- Keeps drips and dust out between a touch screen and the window of the housing that it looks through.
- The screen's cover glass is 112 × 74 mm; its active area, 95 × 54 mm, is centred in it.
- The window, also centred, is 102 × 62 mm at the housing's inner face.
- Four screw posts fix the distance between glass and housing at 1 mm.
- The screen is fitted from inside, with the cover upside down; the seal must not slip while that is done.
- Fingers press on the glass; the seal must not press hard enough to trigger it.
- Wiped daily with a damp cloth. 1,500 needed each year.

A soft seal in a fixed 1 mm gap needs a material that gives way easily, so I choose self-adhesive foam, 1.5 mm thick. It is squeezed by a third: enough to follow small errors of the moulded face, without a hard push on the glass. The foam must be a soft one with closed cells: squeezed so lightly, open cells would soak up water and let it through.

It is a flat closed frame, cut in one piece on a steel-rule die, so there are no joints at the corners for water to find. The outside follows the glass, 112 × 74 mm, and the opening follows the window, 102 × 62 mm. That gives a band 5 mm wide at the sides and 6 mm at top and bottom, all of it on the glass's border and clear of the active area. All corners have a 1 mm radius. The adhesive side goes on the housing, which holds the frame in place while the screen is lowered onto it.

The part in FreeCAD (millimetres):

```python
"""Screen gasket."""

import FreeCAD as App
import Part
from FreeCAD import Vector

window_size = (102, 62)
screen_size = (112, 74, 6.5)
gasket_t = 1.5


def rounded_plate(size):
    """A centred plate, gasket_t thick, with its upright edges rounded by 1."""
    plate = Part.makeBox(size[0], size[1], gasket_t, Vector(-size[0] / 2, -size[1] / 2, 0))
    upright = [e for e in plate.Edges if e.BoundBox.ZLength > gasket_t / 2]
    return plate.makeFillet(1, upright)


gasket = rounded_plate(screen_size).cut(rounded_plate(window_size))

result = gasket
Part.show(result)
```
